- Swings a feather lure on a 3 mm polyurethane cord inside a low chamber, both ways, up to 80 rpm. 50,000 needed yearly.
- Datum: turning axis, and the cord's mid-height as zero (mm).
- Chamber: floor -5.7, roof +5.7, walls no nearer than 48 from the axis. The curled lure needs room beside the hub.
- Drive: acetal flange, 16.4 across, face at -0.9. Its spindle, 5.8 tapering to 5.6, rises to +11.5.
- Spring: 8 outside, 35 N when 10.4 long, under a washer at +11.5. The hub must slip on the flange at 0.06 to 0.09 N m.
- Roof collar: bore 16.6, from +5.7 to +9.7. Floor collar: 10.3 outside, up to -2.9; keep hair out of it.
- Cord: bends freely from 25 outward. Its crimped end stop is 4 across and 6 long, with a 1.5 tail. The cat pulls 30 N.

Slip torque sets the middle of this part. A ring of 12.8 to 16 mm stands on the flange. With a friction of 0.2 it gives 35 x 0.2 x 7.2 mm = 0.050 N m, and the spring's end adds 0.025. Nylon is chosen because it runs well on acetal.

The body is an upside-down cup, about 59 mm long and 24 mm across its flats, with 1.6 mm walls. The flats leave room for the curled lure. The skirt hangs 1.8 mm below the floor collar's top, so hair can't creep straight in.

The end stop drops into a pocket from above and bears on a shoulder 21 mm from the axis, at no more than about 13 MPa under 30 N. The cord leaves through a 2.7 mm slot, which grips it, between cheeks of 5 mm radius that spare it a sharp bend.

A 16 mm neck runs in the roof collar and holds the spring's well.

CAD program (build123d, mm):

```python
"""Hub. Z runs up the turning axis; the cord's mid-height, zero in the brief, lies at z = 42.5 (BAND_Z)."""

import math
from build123d import *

DRAFT, RIB_DRAFT, PIN_DRAFT = 1, 0.6, 0.5
WALL = 2
LEAD_IN = 0.4  # chamfer at pilots, spigots and shaft ends
COVE = 0.6  # in inside corners
ROOT = 0.5  # how far a rib or boss is sunk into its wall
RUNNING_PLAY = 0.25  # of a journal in its moulded bearing
BAND_Z = 42.5
PORT_H = 12
MOUTH_STEP = 0.3  # the chamber's floor and roof lie so far inside the height of the openings through which the lure leaves
MOUTH_H = PORT_H - 2 * MOUTH_STEP
CHAMBER_FLOOR, CHAMBER_ROOF = BAND_Z - MOUTH_H / 2, BAND_Z + MOUTH_H / 2
GUIDE_Z = CHAMBER_ROOF + WALL
GUIDE_COLLAR_TOP = GUIDE_Z + 2
SPINDLE_D = 5.6
DRIVE_TOP = 54
HUB_D, HUB_FLATS, HUB_WALL, HUB_NECK_D, HUB_SHOULDER_D, HUB_GAP, END_PLAY = 60, 24, 1.6, 16, 20, 1, 0.4
CLUTCH_Z = 41.6
CLUTCH_RELIEF = 0.4
SPRING_Z = CLUTCH_Z + CLUTCH_RELIEF + HUB_WALL
STEM_D = 3
STEM_TAIL = 1.5
SLEEVE_L = 6
SLEEVE_D = 4
ANCHOR_X, ANCHOR_PLAY, STEM_SLOT, CHEEK_R = 21, 0.15, 2.7, 5  # the hub's shoulder, and the round cheeks between which the stem leaves
STEM_START = 25


def lean(height, draft=DRAFT):
    return abs(height) * math.tan(math.radians(draft))


def turned(points):
    """A solid of revolution about Z from (r, z) corners."""
    with BuildPart() as body:
        with BuildSketch(Plane.XZ):
            with BuildLine():
                Polyline(*points, close=True)
            make_face()
        revolve(axis=Axis.Z)
    return body.part


def post(d, root, tip, draft=RIB_DRAFT, chamfer=0):
    """A drafted round post, or the room of a hole, that is d across at its tip."""
    end = [(d / 2, tip - math.copysign(chamfer, tip - root)), (d / 2 - chamfer, tip)] if chamfer else [(d / 2, tip)]
    return turned([(0, root), (d / 2 + lean(tip - root, draft), root), *end, (0, tip)])


def pilot(d, mouth, end, draft=0.0, chamfer=LEAD_IN):
    """The room of a cored hole with a lead-in at its mouth."""
    r = d / 2 + lean(end - mouth, draft)
    return turned([(0, mouth), (r + chamfer, mouth), (r, mouth + math.copysign(chamfer, end - mouth)), (d / 2, end), (0, end)])


def drafted(sketch, root, tip, draft=RIB_DRAFT):
    """The sketch, lying at height root, drawn to height tip with draft."""
    prism = Solid.extrude(sketch.faces()[0], (0, 0, abs(tip - root)))
    solid = prism.draft(prism.faces().sort_by(Axis.Z)[1:-1], Plane.XY, draft)
    return (solid if tip > root else solid.mirror(Plane.XY)).moved(Location((0, 0, root)))


def block(x0, x1, y0, y1, root, tip, draft=RIB_DRAFT, corner=0):
    """A drafted rib or pocket, with its sizes at the root."""
    with BuildSketch() as plan:
        with Locations(((x0 + x1) / 2, (y0 + y1) / 2)):
            RectangleRounded(x1 - x0, y1 - y0, corner) if corner else Rectangle(x1 - x0, y1 - y0)
    return drafted(plan.sketch, root, tip, draft)


def level_edges(builder, z):
    return builder.edges().filter_by(lambda edge: all(abs((edge @ t).Z - z) < 0.01 for t in (0, 0.5, 1)))


ANCHOR_BACK, ANCHOR_W = ANCHOR_X - SLEEVE_L - STEM_TAIL - 2 * ANCHOR_PLAY, SLEEVE_D + 2 * ANCHOR_PLAY


def hub_plan(inset=0.0):
    """A double-D. In its +X end lie the pocket for the stem's sleeve, the slot and the two cheeks."""
    with BuildSketch() as plan:
        Circle(HUB_D / 2 - inset)
        Rectangle(HUB_D + 1, HUB_FLATS - 2 * inset, mode=Mode.INTERSECT)
        with Locations((ANCHOR_BACK - inset, 0)):
            Rectangle(ANCHOR_X - ANCHOR_BACK + 2 * inset, ANCHOR_W + 2 * inset, align=(Align.MIN, Align.CENTER), mode=Mode.SUBTRACT)
            Rectangle(HUB_D, STEM_SLOT + 2 * inset, align=(Align.MIN, Align.CENTER), mode=Mode.SUBTRACT)
        fillet(plan.vertices().group_by(Axis.X)[-1], CHEEK_R - inset)
        fillet(plan.vertices().filter_by(lambda v: abs(v.Y) > HUB_FLATS / 2 - inset - 0.01), HUB_WALL + COVE - inset)
    return plan.sketch


skirt, top, bore = CHAMBER_FLOOR + HUB_GAP, CHAMBER_ROOF - HUB_GAP, HUB_NECK_D - 2 * HUB_WALL
with BuildPart() as hub:
    add(drafted(hub_plan(), skirt, top))
    add(drafted(hub_plan(HUB_WALL), skirt, top - HUB_WALL), mode=Mode.SUBTRACT)
    # Floors of pocket and slot. The stem is pressed in from above, and the chamber's roof shuts it in
    add(block(ANCHOR_BACK - ROOT, ANCHOR_X + ROOT, -ANCHOR_W / 2 - ROOT, ANCHOR_W / 2 + ROOT, skirt, BAND_Z - ANCHOR_W / 2))
    add(block(ANCHOR_X + 0.2, STEM_START - 1, -STEM_SLOT / 2 - ROOT, STEM_SLOT / 2 + ROOT, skirt, BAND_Z - STEM_D / 2))
    # Neck, which runs in the roof collar, and thrust shoulder, which runs under the roof; below them the clutch ring
    add(post(HUB_NECK_D - 0.1, top - ROOT, GUIDE_COLLAR_TOP, chamfer=LEAD_IN))
    add(post(HUB_SHOULDER_D, top - ROOT, CHAMBER_ROOF - END_PLAY))
    add(post(HUB_NECK_D, top - HUB_WALL + ROOT, CLUTCH_Z))
    add(post(bore, CLUTCH_Z, CLUTCH_Z + CLUTCH_RELIEF), mode=Mode.SUBTRACT)
    # Well for the spring, and the bore for the spindle
    add(post(bore, GUIDE_COLLAR_TOP, SPRING_Z), mode=Mode.SUBTRACT)
    fillet(level_edges(hub, SPRING_Z), COVE)
    add(pilot(SPINDLE_D + 2 * lean(DRIVE_TOP - CLUTCH_Z, PIN_DRAFT) + RUNNING_PLAY, CLUTCH_Z + CLUTCH_RELIEF, SPRING_Z, chamfer=0.3), mode=Mode.SUBTRACT)

result = hub.part
```
